- Stands an upright pressure vessel on a cabinet's deck and holds it there. 4,500 a year: three vessels in each of 1,500 machines.
- Above: the vessel's dished steel head, 2.5 mm thick, with a flat 32 mm across on its axis. It holds helium and may not be pierced.
- Below: a 3 mm steel deck with an 11 mm hole. An M10 bolt 12 mm long comes up through it from underneath, the only side a spanner reaches.
- Load: a vessel of up to 4 kg, its centre 160 mm above the deck, under 1 g sideways.
- The vessel is painted after welding.

One bolt from below has to hold the vessel upright, so the foot needs a broad base and a thread. It is a disc 32 mm across, the size of the head's flat, and is welded round its edge.

The bolt reaches 9 mm above the deck. A height of 10 takes all of that in thread and keeps the bolt's tip 1 mm off the head. The M10 thread goes right through, so it can be tapped in one pass.

Sideways the vessel pulls with 4 × 9.81 × 160 = 6,300 N mm. Tilting over the disc's edge, 15.5 mm from the axis, that puts about 410 N on the bolt, little for M10.

The foot is turned and tapped from S235 bar, which welds to the head. A 0.5 mm chamfer breaks one edge. The thread is plugged while the vessel is painted.

The part in CadQuery (millimetres):

```python
"""Vessel foot."""

import cadquery as cq

M10 = (10, 1.5)
HEAD_FLAT = 16
VESSEL_FOOT = 10

foot = (
    cq.Workplane("XY")
    .circle(HEAD_FLAT)
    .extrude(VESSEL_FOOT)
    .faces("<Z")
    .edges()
    .chamfer(0.5)
    .faces(">Z")
    .workplane()
    .hole(M10[0])
)

result = foot
```
